- Right outer wall of a floor-standing tissue processor; it joins base, shelf, front rails, inner panel, deck and back.
- Datum: middle plane (x), cabinet front (y), ground (z), in mm.
- Outer face x 355. Base top z 70; deck and upper front rail lie on top at z 1,090.
- Crossrail: rear face y 23, M5 threads at x 336, z 728 and 751. The shelf's flange shares the lower one.
- Back panel: inner face y 538.5. Inner panel: front face y 24.5, screw holes at x 332, z 800 and 1,050.
- Doors turn about x 346, y 10 and sweep a 12.2 mm radius at their hinged corner.
- A rear handle with M8 stud enters at x 338, z 1,044. Lifting the empty cabinet's rear puts 340 N on it, 65 mm behind the back.
- Load from the shelf: about 400 N.
- Mains wiring inside; splashes and wiping outside.
- 400 a year.

Seven neighbours meet this wall along its edges, so all four edges are bent inward as 30 mm flanges. They stiffen a 1,020 x 515.5 mm sheet of 1.5 mm steel and give every neighbour a flat face to screw to. Most holes lie on one line, 19 mm in from the outer face.

The front flange stands at y 23. The door's corner reaches y 22.2 as it swings, so it just passes. Flange ends are set back 4 mm at the corners, so that no two collide when bent.

Two 6 mm holes in the front flange take the crossrail's screws. At the rear handle the flange has a 9 mm hole; 1.5 mm of sheet cannot hold an M8 thread, so a threaded steel block is welded behind it. A stud hole in the rear flange takes the earth lead that mains wiring calls for.

DC01 is laser cut, bent, welded to its block and only then powder coated, so that the weld is covered as well. Powder insulates, so the earth stud is pressed in before coating, and its thread and a 12 mm circle of flange round it, where the lead's terminal sits, are masked. The block's M8 thread is plugged for coating too, so that the handle still screws in.

The part in OpenSCAD (millimetres):

```openscad
// Right side.

$fn = 96;

// Turns that point a fastener's head up, down, fore or aft
UP = [0, 0, 0];
DOWN = [180, 0, 0];
FORE = [90, 0, 0];
AFT = [-90, 0, 0];

HALF = 355;
DEPTH = 540;
FLOOR = 70;
TOP = 1090;
T = 1.5;
THICK = 2;
LIP = 30;
RELIEF = 1;
CLEAR = 5;                  // holes for 4.2 tapping screws
PILOT = 3.3;
FRONT = 23;                 // outer faces of the side panels' flanges
BACK = DEPTH - T;
LINE = 336;                 // screw line in those flanges
HEAD_RAIL = [700, 35, 10];
SHELF = 745;
eps = 0.01;

// Each place is a position and the way its fastener's head looks
FOOT_SCREWS = [for (y = [100, 250, 400]) [[LINE, y, FLOOR + T], UP]];
TIE_SCREWS = [[[LINE, BACK, SHELF - 17], AFT]];
EARTHS = [[[LINE, BACK, 850], FORE]];
POST_SCREWS = [for (z = [800, 1050]) [[LINE - 4, FRONT, z], FORE]];
BACK_SCREWS = [for (z = [110, 400, 680, 980]) [[LINE, DEPTH, z], AFT]];
HANDLES = [[[338, DEPTH, 1044], AFT]];
RAIL_BOLTS = [[[LINE, FRONT + T + THICK, 728], AFT]];
RAIL_SCREWS = [[[LINE, FRONT + T, 751], AFT]];
HEAD_SCREWS = [[[LINE, 34, TOP + HEAD_RAIL[2]], UP]];
DECK_SCREWS = [for (y = [90, 470]) [[LINE, y, TOP - T], DOWN]];

inner = HALF - LIP;
inset = 2 * T + RELIEF;

module rod(d, z0, z1, places) {
    for (p = places)
        translate(p[0]) rotate(p[1])
            translate([0, 0, min(z0, z1)])
                cylinder(d = d, h = abs(z1 - z0));
}

module holes(places, d, depth = 12) {
    rod(d, 1, -depth, places);
}

module stud_holes(places) {
    rod(4, -eps, THICK, places);
}

// Rounded rectangle, inset from the panel's outer faces
module plan(low, high, inset, radius) {
    offset(r = radius) offset(delta = -inset - radius)
        translate([inner - LIP, low]) square([2 * LIP, high - low]);
}

// Section of the sheet, with a lip bent inwards at low and at high
module fold(low, high) {
    intersection() {
        difference() {
            plan(low, high, 0, 2 * T);
            plan(low, high, T, T);
        }
        translate([inner, low - 1]) square([LIP + 1, high - low + 2]);
    }
}

difference() {
    union() {
        // Web with front and back flanges
        translate([0, 0, FLOOR + inset])
            linear_extrude(TOP - FLOOR - 2 * inset)
                fold(FRONT, BACK);
        // Web with bottom and top flanges
        translate([0, BACK - inset, 0]) rotate([90, 0, 0])
            linear_extrude(BACK - FRONT - 2 * inset)
                fold(FLOOR, TOP);
    }
    holes(concat(FOOT_SCREWS, DECK_SCREWS, TIE_SCREWS, POST_SCREWS), CLEAR);
    holes(concat(BACK_SCREWS, HEAD_SCREWS), PILOT);
    holes(concat(RAIL_BOLTS, RAIL_SCREWS), 6);
    holes(HANDLES, 9);
    stud_holes(EARTHS);
}
```
